Inside a solvent cabinet's pump room, pumps, filters and valves are mounted on one upright steel panel. Four level rails, one above another, hold that panel to the frame. Design the rail.

- It spans 1,168 mm between a front and a rear jamb, both 40 mm square tube.
- The panel's flat back lies between the jambs, in the plane of their side faces, and must bear on the rail there.
- The panel is 3 mm thick. Its M5 screws meet each rail at mid-height, 388, 628, 878 and 1,118 mm from the front jamb.
- The screws are driven from the panel's side.
- Allow 150 kg for the loaded panel, and let any one rail take half of it: 740 N downward at mid-span.
- NMP may drip on it; this solvent strips paint.
- 160 are needed a year.

The rail is a beam between two jambs with four threaded holes in one face. I make it from the jambs' own size of tube, 40 mm square, so that its face comes flush with theirs and the panel needs no packing. It is 304 stainless, which needs no paint, sawn to 1,168 mm and welded in at both ends.

A 2 mm wall is enough. With 740 N at mid-span and the ends taken as free to turn, the bending moment is 740 x 1.168 / 4 = 216 Nm. On a section modulus of about 3,500 mm³ that is 62 MPa, well below what 304 bears.

The screws are tapped straight into the wall, as no loose nut could be held inside a closed tube. Two millimetres give M5 two and a half turns. That is little, but even where one rail takes half the load, its four screws share 740 N, about 185 N each. The holes lie at mid-height, where vertical bending stresses the side wall least.

CAD program (CadQuery, mm):

```python
"""Panel rail, drawn on end: z runs back from the front jamb, and x faces the panel."""

import cadquery as cq

DEPTH = 1250
TUBE = 40
TUBE_R = 4
RAIL_WALL = 2
HALF = TUBE / 2
SHEET = 2
REAR = DEPTH - TUBE
INSIDE = SHEET + TUBE
INNER_D = REAR - INSIDE
BOX_D = 340
SERVICE_Y = (BOX_D + TUBE + REAR) / 2
PANEL_SCREWS = (-365, -125, 125, 365)


def square_tube(length, wall=RAIL_WALL):
    outer = cq.Workplane("XY").rect(TUBE, TUBE).extrude(length).edges("|Z").fillet(TUBE_R)
    inner = (
        cq.Workplane("XY")
        .rect(TUBE - 2 * wall, TUBE - 2 * wall)
        .extrude(length)
        .edges("|Z")
        .fillet(TUBE_R - wall)
    )
    return outer.cut(inner)


def make_panel_rail():
    screw_holes = (
        cq.Workplane("YZ")
        .pushPoints([(0, SERVICE_Y + u - INSIDE) for u in PANEL_SCREWS])
        .circle(5 / 2)
        .extrude(HALF)
    )
    return square_tube(INNER_D).cut(screw_holes)


result = make_panel_rail()
```
